A charging contact is a brass bar that sits on a plastic seat. Its cable ends in a ring terminal on the other side of that seat, and an M4 × 12 screw pulls the terminal toward the bar. If plastic lay in this joint, it would creep, the joint would loosen and 30 A would heat it. The piece wanted here carries both current and clamping force through the seat.

Sizes along the screw, from the bar's back: the plastic is 6 mm thick, with a 7.5 mm hole. The ring terminal is 0.8 mm thick, with a 4.3 mm eye and 9 mm across. The bar's thread is 7 mm deep, and at least 4 mm of it must be used.

Each robot has two such joints, which makes 400 pieces a year. Indoors, 5 to 35 °C.

A metal tube round the screw does the job, if it is longer than the plastic is thick. I make it 6.5 mm long, so it stands 0.5 mm proud of the 6 mm seat and the terminal never touches plastic. The screw then reaches 12 − 0.8 − 6.5 = 4.7 mm into the bar.

The outside is 7 mm, which passes the 7.5 mm hole with 0.25 mm all round. The bore is 4.5 mm, clear of the M4 thread. The ring between them is 22.6 mm² of brass, which turns only about 0.02 W into heat at 30 A.

It is drilled and parted off brass bar, the same metal as the contact, then faced at its back, so both ends bear flat. All edges are broken 0.3 mm, so that no burr holds the joint open.

CAD program (CadQuery, mm):

```python
"""Terminal sleeve."""

import cadquery as cq

CLEAR = {3: 3.4, 4: 4.5, 5: 5.5, 6: 6.6, 8: 9}
TERMINAL_SLEEVE_D, TERMINAL_SLEEVE_L = 7, 6.5  # longer than the plastic seat is thick: no plastic lies in the current's joint
FINE_EDGE = 0.3
outer = TERMINAL_SLEEVE_D
bore = CLEAR[4]
length = TERMINAL_SLEEVE_L
edge = FINE_EDGE

result = (
    cq.Workplane("XY")
    .circle(outer / 2)
    .circle(bore / 2)
    .extrude(length)
    .edges("%CIRCLE")
    .chamfer(edge)
)
```
